- Grips a flat blade of a power tool and passes its current to the battery's circuit board; up to 10 A each.
- Blade: 1 mm thick, slides in from the front, 6 to 12 mm above the socket floor. Its tip may come within 6 mm of the socket's back. It may arrive 0.5 mm off centre.
- Datum: the socket's back wall and floor.
- Socket: 4.06 mm wide, 4.9 mm deep front to back, 4.9 mm high. Above it, walls stand 5.1 mm apart.
- A cover lies 13.6 mm above the floor; the front is free for 15.8 mm.
- Board: top 1.4 mm below the floor, 1.6 mm thick. Two 1.8 mm holes, 3.0 mm from the back and 3.6 mm apart. Above them the socket's floor is open, 2.4 mm front to back and across its whole width.
- Plugged in and out daily, in dust, at -20 to 60 °C.
- Six in each pack: 1,200,000 a year.

A blade that comes and goes every day needs a spring that also conducts, so this is silver-plated phosphor bronze, 0.4 mm thick, stamped and bent in a progressive die.

Seen from above it is a U with two leaves. They run forward from the heel, close to a throat 0.23 mm wide, then flare to 1.9 mm. A centred 1 mm blade opens each leaf by about 0.38 mm, so both faces are pressed. One that stays 0.5 mm off centre would miss one leaf by 0.12 mm and open the other by 0.88 mm, and a flare that catches it with room to spare, over 2.5 mm wide, would be driven against the wall 0.85 mm away.

So each blade must be guided before it meets the leaves. The designer of the contact block, whose sockets hold the contacts, is asked for two lips in front of each contact, 14.5 to 15.4 mm from the socket's back, joined under the blade by a sill that ends 5.5 mm above the socket's floor. The lips leave a slot 1.4 mm wide, with an entry flared to 2.4 mm that takes in a blade 0.5 mm off centre. The leaves end 0.25 mm behind them. The block still lacks these lips, and this contact must not be made until it has them: without them, a blade 0.5 mm off centre would strike the end of a leaf.

The slot lets a blade stand 0.2 mm off its middle, the contact has 0.03 mm of play to each side in its socket, and 0.07 mm is allowed for moulding: 0.3 mm in all. Even there the blade opens one leaf by 0.08 mm and the other by 0.68 mm, so both faces are pressed. The mouth swings further than the throat, by about 0.9 mm, and has 1.25 mm to the wall. The throat is about 12.8 mm from the back, so a blade can run well past it. The grip force is to be tested.

Only the lowest part, 4.8 mm deep, fills the socket. The leaves start 5.9 mm up, clear of its walls, and are 6.5 mm high.

Each side has a leg 1.4 mm wide that comes 1.2 mm through the board for soldering. Inside bends have 0.8 mm radius, twice the thickness, to avoid cracks.

CAD program (CadQuery, mm):

```python
"""Contact. x runs forward from the middle of the heel's thickness, 0.2 mm in front of the contact's back face; z runs up from the socket's floor.
BOARD_Z, BOARD_TOP, LEAF_Z and CONTACT_Z are heights in the whole pack; CONTACT_Z is the socket's floor."""

import cadquery as cq

BOARD_Z = 24.4
BOARD_T = 1.6
BOARD_TOP = BOARD_Z + BOARD_T
LEAF_T = 0.4
LEAF_R = 0.8
LEAF_Z = (33.3, 39.8)
LEG_X = 2.8
LEG_W = 1.4
LEG_L = 4.2
JAW = [(0, 1.8), (5.8, 1.8), (12.8, 0.23), (13.8, 1.1)]  # centre line of a leaf: heel, knee, throat, mouth; the lips asked of the contact block are to stand in front of the mouth
FLANGE = 4.6
CONTACT_Z = BOARD_TOP + 1.4

low, high = (z - CONTACT_Z for z in LEAF_Z)

# centre line of the bent strip, from mouth to mouth around the heel
centre_line = cq.Wire.makePolygon(
    [cq.Vector(x, y, 0) for x, y in JAW[::-1]] + [cq.Vector(x, -y, 0) for x, y in JAW]
).fillet(LEAF_R + LEAF_T / 2)

strip = (
    cq.Workplane("XY")
    .add(centre_line)
    .toPending()
    .offset2D(LEAF_T / 2)
    .extrude(high + LEG_L)
    .translate((0, 0, -LEG_L))
)

# side view: legs, flange and leaves
side = (
    cq.Workplane("XZ")
    .moveTo(-1, 0)
    .lineTo(LEG_X - LEG_W / 2, 0)
    .lineTo(LEG_X - LEG_W / 2, -LEG_L)
    .lineTo(LEG_X + LEG_W / 2, -LEG_L)
    .lineTo(LEG_X + LEG_W / 2, 0)
    .lineTo(FLANGE, 0)
    .lineTo(FLANGE, low - 0.8)
    .tangentArcPoint((0.8, 0.8))
    .lineTo(20, low)
    .lineTo(20, high)
    .lineTo(-1, high)
    .close()
    .extrude(10, both=True)
)

result = strip.intersect(side, clean=True)
```
